A stacker's drive wheel turns on an axle held at both ends under a steering gear. A gear case holds one end; this part holds the other. The datum is the steering axis at floor level: x along travel, y along the axle, z up, in mm.
- Hang from the gear's flat underside at z 300. It offers M8 holes at x ±52 and 8 mm dowel holes at x ±68, all at y -45.5.
- Hold a ball bearing, 55 outside and 13 wide, centred at z 90, y -45.5. Its inner ring is clamped on the axle, so its outer ring must be free to slide in this part.
- Clear the wheel: 180 diameter, face at y -32.5. Clear the reducer above it, which reaches y -35.
- Stay within 110 of the steering axis.
- Carry 2.5 kN upward, and 1.8 kN along x in a brake stop.
- Allow the wheel to be changed with the gear in place.
- Dusty floor level; 200 a year.

Braking governs: 1.8 kN at the bearing acts 210 mm below the joint and gives 378 N·m in the plane of the part. A flat plate on edge suits that, laser-cut from 19.05 mm S355 and 76 mm wide below its head. Over 19.05 x 76² / 6 = 18,300 mm³ that is 21 MPa.

The plate starts at y -36, 3.5 mm from the wheel and 1 mm from the reducer, and is thick enough to house the whole 13 mm bearing. The bore is 55.015 mm, a sliding fit, so the outer ring finds its own place in it.

At the top the plate widens to 152 mm in two ears, 16 mm deep; 3.6 kN a screw, 14 mm out, bends them at 63 MPa. Screws go up through them from below, so the leg comes off without touching the gear. Pull dowels outside the screws, also put in from below, bring it back to the same place. They are drawn out first, since the leg leaves the bearing sideways and plain dowels would hold it. The top face and the bearing seat are machined in one set-up, which keeps the axle level.

CAD program (OpenSCAD, mm):

```openscad
// Fork leg, drawn flat: x along travel, y up from the floor, z through the plate from its wheel side (the brief's y -36) outward.

$fn = 96;

T19 = 19.05;
CLEAR_8 = 9;
AXLE_BEARING = [30, 55, 13];  // 6006, C3, since pressed rings take up clearance
SLIDE_FIT = 0.015;
WHEEL_D = 180;
AXLE_Z = WHEEL_D / 2;
CASE_TOP = 300;
FORK_LEG_SCREWS = [-52, 52];  // screwed from below, so that the wheel can be changed
FORK_LEG_W = 76;
FORK_LEG_EAR = [152, 16];
FORK_LEG_DOWELS = [-68, 68];
eps = 0.01;

// Holes along y through the ears, at each x in the list.
module bores(d, xs) {
    for (u = xs)
        translate([u, CASE_TOP + eps, T19 / 2])
            rotate([90, 0, 0])
                cylinder(d = d, h = FORK_LEG_EAR[1] + 2 * eps);
}

module fork_leg_outline(top) {
    half = FORK_LEG_W / 2;
    under = CASE_TOP - FORK_LEG_EAR[1];
    foot_r = 36;
    ear_r = 5;

    // round the inner corners under the ears
    offset(r = -ear_r) offset(delta = ear_r)
        union() {
            hull() {
                for (side = [-1, 1])
                    translate([side * (half - foot_r), AXLE_Z - 40 + foot_r])
                        circle(r = foot_r);
                translate([-half, under])
                    square([FORK_LEG_W, top - under]);
            }
            translate([-FORK_LEG_EAR[0] / 2, under])
                square([FORK_LEG_EAR[0], top - under]);
        }
}

difference() {
    linear_extrude(height = T19)
        fork_leg_outline(CASE_TOP);
    translate([0, AXLE_Z, -eps])
        cylinder(d = AXLE_BEARING[1] + SLIDE_FIT, h = T19 + 2 * eps);
    bores(CLEAR_8, FORK_LEG_SCREWS);
    bores(8.03, FORK_LEG_DOWELS);
}
```
